Behind a rack-mounted server, a bar for tying cables hangs between the tails of two rails. One of these parts joins each end of it to a rail and sets its distance.

Datum: the rail's outer face, the rack post's front face and mid-unit.

- Rail: four M5 screws point outboard, 447.8 and 600.2 mm back, 9.5 mm above and below mid-height.
- Bar: a flat face, normally 652 mm back, held by M5 screws 9.3 mm outboard, at mid-height and 15.875 mm above. It must move at least 50 mm front to back and stay level.
- Turned round, the part also fixes the rail to a post's back, with M5 threads 7.85 mm outboard at mid-height and 15.875 mm above and below. There it shares the rail's 100 N load with a second fixing on the post's front.
- At most 44.45 mm high; the same part on both sides.
- Indoors, dry. Yearly need: 8,000.

Staying level while sliding calls for two rows of slots on screws set well apart. Each row has two slots, 101 mm long and 5.5 mm wide, with a 21 mm bridge between them that ties the strips together. The four screws allow 65.6 mm of travel, from 626 to 691 mm, and the slot ends are the stops. The leg is 252 mm long.

The flange must meet two hole patterns, 7.85 and 9.3 mm out. Three slots, 9 x 7 mm and centred at 9.05 mm, take an M5 screw at either place. They end 1.8 mm from the bend, about 1.2 sheet thicknesses, so bending may stretch them slightly; a slot can stand that.

Behind the server the load is light, and 1.52 mm S235 is enough. On a post the part shares 100 N, which a load test should confirm. With the shape symmetric about mid-height, one stamping die covers both sides. The part is brushed and then zinc plated.

The part in CadQuery (millimetres):

```python
"""Rear bracket."""

import cadquery as cq

PANEL_W, PANEL_H = 482.6, 43.6
HOLE_STEP = 15.875
UNIT_HOLES = (-HOLE_STEP, 0, HOLE_STEP)  # from the middle of a unit
T, BEND_R = 1.52, 1.25  # 16 gauge
CORNER_R = 2
RAIL_SPAN = 449.4  # over both webs: passes the rack's opening, and leaves 446.4 for a chassis 445 wide
ROW_GAP = 19
ROWS = (-ROW_GAP / 2, ROW_GAP / 2)  # the rail's screws and the slots for them
EAR_W = (PANEL_W - RAIL_SPAN) / 2
EAR_SLOT_L, EAR_SLOT_W, EAR_SLOT_SPAN = 9, 7, 467.5  # under the screw heads
EAR_SLOT_X = (EAR_SLOT_SPAN - RAIL_SPAN) / 2
SLOT_W = 5.5
REAR_BRACKET_L, REAR_SLOTS = 252, [(23, 124), (145, 246)]


def angle(leg_x, leg_y, t=T, r=BEND_R):
    """Section of a bent sheet, with its heel at the origin."""
    return (
        cq.Workplane("XY")
        .moveTo(leg_x, 0)
        .lineTo(leg_x, t)
        .lineTo(t + r, t)
        .tangentArcPoint((t, t + r), relative=False)
        .lineTo(t, leg_y)
        .lineTo(0, leg_y)
        .lineTo(0, r + t)
        .tangentArcPoint((r + t, 0), relative=False)
        .close()
    )


def ear_slots(heights):
    """The rack slots of an ear, with the web's outer face at x = 0."""
    return (
        cq.Workplane("XZ")
        .pushPoints([(EAR_SLOT_X, z) for z in heights])
        .slot2D(EAR_SLOT_L, EAR_SLOT_W)
    )


def bracket(length, slots, t, r):
    """A slotted angle that serves on either side. Origin: the middle of its heel."""
    flange_corners = "(|Y and >X)"
    tail_corners = "(|X and >Y)"
    part = (
        angle(EAR_W, length, t, r)
        .extrude(PANEL_H / 2, both=True)
        .edges(f"{flange_corners} or {tail_corners}")
        .fillet(CORNER_R)
    )
    for start, end in slots:
        part = part.cut(
            cq.Workplane("YZ")
            .pushPoints([((start + end) / 2, z) for z in ROWS])
            .slot2D(end - start, SLOT_W)
            .extrude(t)
        )
    return part


result = bracket(REAR_BRACKET_L, REAR_SLOTS, T, BEND_R).cut(ear_slots(UNIT_HOLES).extrude(-T))
```
